This is the deck and chin of a toy quadcopter's body, between its lower and upper shells. x is forward and y left from the thrust centre, z up from the floor, in mm.

- Shells meet it at z 31.7 and z 43; body sides at y ±21.5. From x 10.5 the shells widen to y ±26.5, the lower one as far as x 17, the upper one as far as x 60.8. Tail at x -58.6, nose at x 71.5.
- A battery slides beneath, top at z 31.45. Its plug, x 15 to 20.5, top z 30.75, must not lift.
- Four limb roots, 18 wide, enter from the sides at x ±33, from z 32.7 up. Posts 5.3 thick rise at (±33, ±17.2).
- Circuit board 45 × 37, underside z 38, 2 mm holes at (±19, ±15).
- Camera yoke bears on z 38, with holes at (46.7, ±9). The camera's crown, 18.2 wide, reaches z 42 from x 55 forward.
- Nose trim peg, 1.8 thick, at (65.8, 0), tip z 46.2.
- Roof screws, 1.7 thick, pass at (53, ±21.6).
- Survives 1 m falls; lightest possible.
- 100,000 a year.

The frame joins nearly everything, yet must weigh little and take knocks, so it is an open tray in PP with 0.95 mm walls. At this volume it is injection moulded.

Four windows in the deck take out about 2,530 mm², which saves 2,530 × 0.95 × 0.0009 = 2.2 g.

The limb notches cut the side walls just behind the chin. Two 1.1 mm keel ribs at y ±11.6 therefore carry the nose's load past them to the deck. The notches widen upward at 3.5°, so the mould halves shut on each other without rubbing.

The board rests on two screw bosses and two pegs, set on opposite diagonals, so the pegs locate it before the screws go in. A small rib under the deck ends 0.1 mm above the battery plug and keeps it down.

A pocket 19.4 mm wide clears the camera's crown. Ribs tie the yoke's two bosses to that pocket, and a bore of 1.72 mm grips the trim's peg.

The part in build123d (millimetres):

```python
"""Middle frame."""

import functools
import math
from build123d import *

WALL, FRAME_WALL = 0.9, 0.95  # PP copolymer: the body, which must be light and survive falls
RIB, THIN_RIB = 1.1, 0.9
DRAFT = 1.0
FINE_DRAFT = 0.6  # ribs and long bores
SHUT_OFF = 3.5  # lean of the edges along which cavity and core shut on each other
PLAY = 0.15
PRESS = 0.08
SIDES = (1, -1)
PILOT_D = 1.3
CLEAR_D = 2.0
BOSS_D = 3.5
TILT_X = 55
TILT_Z = 25
BELLY_Z, DECK_Z, SEAM_Z, CHIN_Z = 19, 31.7, 43, 38
DECK_TOP = DECK_Z + FRAME_WALL
HALF, NOSE_HALF, FRONT_X = 21.5, 26.5, 43.5
TAIL = [(-60.5, 0, 60), (-55, HALF, 3)]
FLARE = [(6, HALF), (10.5, NOSE_HALF)]
BUTTRESS = [*FLARE, (17, NOSE_HALF), (18.6, HALF)]
NOSE = [(60.8, NOSE_HALF, 4), (81.5, 0, 37)]
TUB = [*TAIL, *BUTTRESS, (FRONT_X, HALF, 2)]
CHEEK_X = (38, 48, 50.5)
CHIN_TIERS = [(CHIN_Z, 9, 2.2), (SEAM_Z, 3, 0), (49.5, -0.2, -0.2)]  # height, set back at the nose, set in at the cheeks
SEAT_Z = 61.8
POST_X, POST_Y, POST_D = 33, 17.2, 5.1
BODY_POSTS = [(sx * POST_X, sy * POST_Y) for sx in SIDES for sy in SIDES]
NOSE_SCREWS = [(53, 21.6 * s) for s in SIDES]  # they tie the chin to the roof
KEEL_X, KEEL_Y = 20, 11.6  # two ribs carry the chin past the notches for the limb roots
CHIN_VENT = (49, 56, 12.5, 18)  # x from, to, y from, to
LOCATING_RIBS = (-48, 0)
DECK_WINDOWS = [(-54, -46.5, -18, 18), (-44, -20, -13.5, 13.5), (-16.5, 15.5, -18.5, 18.5), (20.5, 41, -11, 11)]  # x from, to, y from, to
TRIM_FOOT = [(24, 45), (19, 45.4), (12, 47.8), (0, 49)]
TRIM_PEG_X, TRIM_PEG_D, TRIM_PEG_Z = 65.8, 1.8, (46.2, 48.9)  # pressed into the chin, it holds the trim until the roof is on
TONGUE_HALF = 9
CAM_HALF = 9.1
CAM_CROWN = 17
YOKE_SCREWS = [(46.7, 9 * s) for s in SIDES]
BOARD_T = 0.8
BOARD_Z = 38
BOARD_SCREWS, BOARD_PEGS = [(19 * s, 15 * s) for s in SIDES], [(19 * s, -15 * s) for s in SIDES]
PACK_FRONT = 15
PACK_Z = (BELLY_Z + WALL + 0.05, 30.75)
CUT, KEEP = Mode.SUBTRACT, Mode.INTERSECT


def slope(angle):
    return math.tan(math.radians(angle))


def polar(radius, angle):
    return radius * math.cos(math.radians(angle)), radius * math.sin(math.radians(angle))


def outline(corners):
    """A sketch through corners (x, y, radius), anticlockwise, to be drawn at any inset and height."""
    def wire(inset=0.0, z=0.0):
        points, runs = [Vector(c[0], c[1], z) for c in corners], []
        for k, point in enumerate(points):
            a, b = (point - points[k - 1]).normalized(), (points[(k + 1) % len(points)] - point).normalized()
            turn = math.atan2(a.cross(b).Z, a.dot(b))
            inward = Vector(-a.Y - b.Y, a.X + b.X).normalized()
            point += inward * (inset / math.cos(turn / 2))
            if len(corners[k]) < 3:
                runs.append([point])
                continue
            radius = max(corners[k][2] - inset * math.copysign(1, turn), 0.2)
            reach = radius * math.tan(abs(turn) / 2)
            runs.append([point - a * reach, point + inward * math.copysign(radius / math.cos(turn / 2) - radius, turn), point + b * reach])
        edges = []
        for run, following in zip(runs, runs[1:] + runs[:1]):
            edges += [Edge.make_three_point_arc(*run)] if len(run) > 1 else []
            edges.append(Edge.make_line(run[-1], following[0]))
        return Wire(edges)
    return wire


def plan(half):
    """The same, mirrored about the x axis."""
    return outline([(x, -y, *r) for x, y, *r in half] + [c for c in half[::-1] if c[1]])


def oblong(x0, x1, y0, y1, radius=None):
    (x0, x1), (y0, y1) = sorted((x0, x1)), sorted((y0, y1))
    return outline([(x, y, radius) if radius else (x, y) for x, y in ((x0, y0), (x1, y0), (x1, y1), (x0, y1))])


def tiers(*wires, mode=Mode.ADD):
    """A straight-sided loft through outlines."""
    add(Solid.make_loft(wires, ruled=True), mode=mode)


def pad(sketch, z0, z1, inset=0.0, draft=DRAFT, mode=Mode.ADD, edge=0.0):
    """A drafted extrusion that is widest at z0, with its far edge chamfered."""
    lean, way = abs(z1 - z0) * slope(draft), math.copysign(1, z1 - z0)
    ends = [sketch(inset + lean, z1 - way * edge), sketch(inset + lean + edge, z1)] if edge else [sketch(inset + lean, z1)]
    tiers(sketch(inset, z0), *ends, mode=mode)


def block(x0, x1, y0, y1, z0, z1, draft=0.0, mode=Mode.ADD):
    pad(oblong(x0, x1, y0, y1), z0, z1, draft=draft, mode=mode)


def turned(profile, mode=Mode.ADD, arc=360, start=0):
    """A profile (radius, z) revolved about z."""
    add(Solid.revolve(Face(Wire.make_polygon([(*polar(r, start), z) for r, z in profile])), arc, Axis.Z), mode=mode)


def boss(d, z0, z1, draft=DRAFT, mode=Mode.ADD):
    """A round boss that is d across at z0 and narrows toward z1."""
    turned([(0, z0), (d / 2, z0), (d / 2 - abs(z1 - z0) * slope(draft), z1), (0, z1)], mode)


def bore(d, z0, z1, draft=0.0, lead=0.0):
    """A hole from its mouth at z0, with a lead-in."""
    mouth = [(d / 2 + lead, z0), (d / 2, z0 + math.copysign(lead, z1 - z0))] if lead else [(d / 2, z0)]
    turned([(0, z0), *mouth, (d / 2 - abs(z1 - z0) * slope(draft), z1), (0, z1)], CUT)


def screw_boss(face, root, depth, draft=DRAFT):
    """A boss from the wall at root to its face, cored for a tapping screw."""
    boss(BOSS_D + 2 * abs(face - root) * slope(draft), root, face, draft)
    bore(PILOT_D + 0.05, face, face + math.copysign(depth, root - face), FINE_DRAFT + 0.1, 0.25)


def board_peg(face, root):
    """A post that carries a board and locates it by a hole."""
    boss(CLEAR_D + 1.1, root, face)
    turned([(0, face), (CLEAR_D / 2 - 0.05, face), (CLEAR_D / 2 - 0.05, face + BOARD_T), (CLEAR_D / 2 - 0.35, face + BOARD_T + 0.4), (0, face + BOARD_T + 0.4)])


def along(half_front_view, x0, x1, mode=Mode.ADD):
    """Half a front view (y, z), mirrored and extruded along x."""
    points = [(x0, y, z) for y, z in half_front_view] + [(x0, -y, z) for y, z in half_front_view[::-1] if y]
    extrude(Face(Wire.make_polygon(points)), x1 - x0, dir=(1, 0, 0), mode=mode)


def chin_plan(back, narrow):
    side, cheek = HALF - narrow / 10, NOSE_HALF - narrow
    return plan([(CHEEK_X[0], side - 0.05), (CHEEK_X[1], side - 0.05), (CHEEK_X[2], cheek), (NOSE[0][0] - 0.6 * back, cheek, NOSE[0][2]), (NOSE[1][0] - back, 0, NOSE[1][2] - 2)])


@functools.cache
def frame_skin(inset):
    flare = [(x + inset / 4, y) for x, y in FLARE]
    with BuildPart() as skin:
        pad(plan([*TAIL, *flare, *TUB[len(TAIL + FLARE):]]), SEAM_Z + inset, DECK_Z + inset, inset)
        tiers(*[chin_plan(back, narrow)(inset * 1.2, z + inset * (z != SEAM_Z)) for z, back, narrow in CHIN_TIERS])
    return skin.part


def camera_pocket(inset):
    """Room in the chin for the camera's crown."""
    return oblong(TILT_X - 1.4 - inset, 80, -CAM_HALF - 0.6 - inset, CAM_HALF + 0.6 + inset), CHIN_Z - 1, TILT_Z + CAM_CROWN + 1.2 + inset


def tongue_notches(mode, grow=0.0):
    """Notches for the limb roots; they widen upward."""
    top, foot = SEAM_Z + 1, DECK_TOP - grow
    lean = (top - foot) * slope(SHUT_OFF)
    half, reach = TONGUE_HALF + PLAY + grow + lean, HALF + 1 + lean
    for sx in SIDES:
        block(sx * POST_X - half, sx * POST_X + half, -reach, reach, top, foot, SHUT_OFF, mode)


with BuildPart() as above:  # only the chin stands above the seam
    block(-70, 90, -35, 35, SEAM_Z, SEAT_Z)
    along([(0, SEAM_Z - 1), (TRIM_FOOT[0][0] + 0.07, SEAM_Z - 1), *[(y - 0.1 * (y > 20), z - 0.05) for y, z in TRIM_FOOT]], NOSE[0][0] + 0.1, 85, CUT)
with BuildPart() as pocket:
    pad(*camera_pocket(THIN_RIB))
    add(frame_skin(WALL / 2), mode=KEEP)
with BuildPart() as frame:
    add(frame_skin(0))
    add(frame_skin(FRAME_WALL), mode=CUT)
    add(above.part, mode=CUT)
    add(pocket.part)
    pad(*camera_pocket(0), mode=CUT)
    pad(oblong(TILT_X - 0.5, TRIM_PEG_X - 2.5, -CAM_HALF + 0.5, CAM_HALF - 0.5, 1.5), SEAM_Z, SEAM_Z + 2, draft=0, mode=CUT)  # lets air out
    tongue_notches(CUT)
    with Locations(*BODY_POSTS):
        bore(POST_D + 0.45, DECK_Z, SEAM_Z, lead=0.3)
    for window in DECK_WINDOWS:
        pad(oblong(*window, 2.5), DECK_Z - 1, DECK_Z + 2, draft=0, mode=CUT)
    for s in SIDES:
        tiers(oblong(KEEL_X, FRONT_X - 0.5, s * KEEL_Y, s * (KEEL_Y + RIB + 0.02))(0, DECK_Z + 0.5), oblong(POST_X + 3, FRONT_X - 0.5, s * (KEEL_Y + 0.06), s * (KEEL_Y + RIB - 0.04))(0, CHIN_Z + 0.5))
    for s in SIDES:  # air inlets beside the camera
        pad(oblong(*CHIN_VENT[:2], s * CHIN_VENT[2], s * CHIN_VENT[3], 1.5), CHIN_Z - 1, CHIN_Z + 2, draft=0, mode=CUT)
    with Locations(*NOSE_SCREWS):
        bore(CLEAR_D, CHIN_Z, CHIN_Z + 2)
    with Locations(*BOARD_SCREWS):
        screw_boss(BOARD_Z, DECK_Z + 0.5, 5.2)
    with Locations(*BOARD_PEGS):
        board_peg(BOARD_Z, DECK_Z + 0.5)
    block(PACK_FRONT + 2.5, PACK_FRONT + 2.5 + THIN_RIB, -3, 3, DECK_Z + 0.3, PACK_Z[1] + 0.1)  # keeps the battery plug down
    for x, y in YOKE_SCREWS:  # ribs tie the yoke's bosses to the camera's pocket
        block(x, TILT_X - 1.8, y - 0.5, y + 0.5, CHIN_Z + 0.5, SEAM_Z - 0.5, FINE_DRAFT)
    with Locations(*YOKE_SCREWS):
        boss(BOSS_D + 0.4, CHIN_Z + 0.5, SEAM_Z + 0.5, 2)
        bore(PILOT_D, CHIN_Z, SEAM_Z + 1, lead=0.25)
    with Locations((TRIM_PEG_X, 0)):
        boss(BOSS_D + 0.3, camera_pocket(WALL / 2)[2], TRIM_PEG_Z[1])
        bore(TRIM_PEG_D - PRESS, TRIM_PEG_Z[1], SEAM_Z, lead=0.2)
    for x in LOCATING_RIBS:  # they stand inside the upper shell's rim
        for s in SIDES:
            block(x - 0.65, x + 0.65, s * (HALF - WALL - 0.1), s * (HALF - 2.8), DECK_Z + 0.5, SEAM_Z + 1.8, FINE_DRAFT)
            block(x - 0.55, x + 0.55, s * (HALF - 0.5), s * (HALF - 2), DECK_Z + 0.5, SEAM_Z - 0.5, FINE_DRAFT)

result = frame.part
```
